Please design the plate that lets a padlock hold a rotary switch handle at OFF.

Measure from the pivot axis, x along the handle's pointer, and from the enclosure's top face, z up. The plate turns with the pivot, whose end face is at z 1. Two M5 screws at x ±10 pass through the handle and this plate into the pivot. Beneath it lies a loose thrust washer, 40 mm outside, which the plate must cover. The handle lies directly on top and reaches back to x −27.

At OFF a fixed bracket stands behind the pivot with its near face at x −35.25. It has an 8.5 mm hole at y 0, z 19.5, and a 7 mm shackle must pass through both pieces. Seen from above, the handle turns 30° counterclockwise from OFF to ON, and can go 2° further. Someone may force the locked handle with 12 Nm. The product is used indoors, and we build 2,000 a year with one plate each.

With the padlock on, 12 Nm at the tab's 32 mm radius puts about 380 N on the closed end of the shackle slot. The tab stands square to the radius, so this force acts along its 29 mm width and not across its thickness. In 2.5 mm S235, bending at the foot is 380 × 16 / (2.5 × 29² / 6) = 17 MPa.

The plate is laser-cut with two bends, then zinc plated. The tab's outer face is at x −33, which leaves 2.25 mm to the bracket at OFF, and about 1 mm as the tab's corner at y 9 swings past it. The inner bend at its foot ends at x −28, 1 mm behind the handle's edge, so the handle lies flat. The 8.5 mm slot matches the bracket's hole, and the tab rises to z 27 to leave 3.25 mm of steel above it.

The flat part reaches at least 20 mm from the axis all round and so covers the thrust washer.

A plain tab leaves the bracket's hole open at ON. A padlock put there stops the tab within 10° of ON, so nobody can switch off. This tab therefore has a wing at its y 9 edge, 14 mm long and from z 12 to z 27, bent 30° toward the axis with a relief cut below it. At ON this wing stands 2.2 mm in front of the bracket's hole and keeps the shackle out.

A padlock put through a closed hole in the tab at ON also keeps the switch ON: it meets the bracket's side within 14° of ON. The tab's hole therefore runs out to the y −20 edge as an 8.5 mm slot, so that the bracket pushes a padlock along it and the handle still reaches OFF. At OFF the slot's closed end holds the shackle against turning to ON. The 4.75 mm of steel beside it then bends at 380 × 4.25 / (2.5 × 4.75² / 6) = 172 MPa, below the 235 MPa at which S235 yields.

The part in CadQuery (millimetres):

```python
"""Lockout plate."""

import cadquery as cq

PLATE = 2.5
PIVOT_SCREWS = [(-10, 0), (10, 0)]
PIVOT_TOP = 1
SHACKLE = 8.5
SHACKLE_Z = 19.5
TURN = 30  # of the handle, from OFF to ON
WING_L = 14
WING_Z = 12  # the wing's lower edge

# A third number rounds that corner.
OUTLINE = [(-26, -20), (-16, -29, 10), (9, -29, 1), (20, -12, 5), (20, 21, 12), (-16, 21, 8), (-26, 9)]

# The upright shackle tab, bent from the sheet
tab = (
    cq.Workplane("XZ", origin=(0, 9, 0))
    .moveTo(-33, 27)
    .lineTo(-33, PIVOT_TOP + 2 * PLATE)
    .tangentArcPoint((2 * PLATE, -2 * PLATE), relative=True)
    .hLineTo(-20)
    .vLine(PLATE)
    .hLineTo(-33 + 2 * PLATE)
    .tangentArcPoint((-PLATE, PLATE), relative=True)
    .vLineTo(27)
    .close()
    .extrude(29)
    .edges("|X and >Z and <Y")
    .fillet(2)
)

# The wing on the tab's edge covers the bracket's hole at ON
wing = (
    cq.Workplane("XY")
    .box(PLATE, WING_L, 27 - WING_Z, centered=False)
    .edges("|X and >Y")
    .fillet(2)
    .rotate((0, 0, 0), (0, 0, 1), -TURN)
    .translate((-33, 9, WING_Z))
)
tab = tab.union(wing)
tab = (  # the relief cut below the wing's bend
    tab.copyWorkplane(cq.Workplane("YZ", origin=(-33, 9, WING_Z - PLATE / 2)))
    .rect(2 * PLATE, PLATE)
    .cutBlind(PLATE)
)
for x, y, radius in [(-33, 9, 2 * PLATE), (-33 + PLATE, 9, PLATE)]:
    corner = cq.selectors.NearestToPointSelector((x, y, (WING_Z + 27) / 2))
    tab = tab.edges("|Z").edges(corner).fillet(radius)

# The level plate
plate = (
    cq.Workplane("XY", origin=(0, 0, PIVOT_TOP))
    .polyline([c[:2] for c in OUTLINE])
    .close()
    .extrude(PLATE)
)
for x, y, radius in [c for c in OUTLINE if len(c) == 3]:
    corner = cq.selectors.NearestToPointSelector((x, y, PIVOT_TOP + PLATE / 2))
    plate = plate.edges("|Z").edges(corner).fillet(radius)

plate = plate.union(tab)
plate = (
    plate.copyWorkplane(cq.Workplane("XY", origin=(0, 0, PIVOT_TOP)))
    .pushPoints(PIVOT_SCREWS)
    .circle(5.3 / 2)
    .cutBlind(PLATE)
)
plate = (
    plate.copyWorkplane(cq.Workplane("YZ", origin=(-33, -11, SHACKLE_Z)))
    .slot2D(22 + SHACKLE, SHACKLE)  # from the shackle's place at OFF out through the tab's edge
    .cutBlind(PLATE)
)

result = plate
```
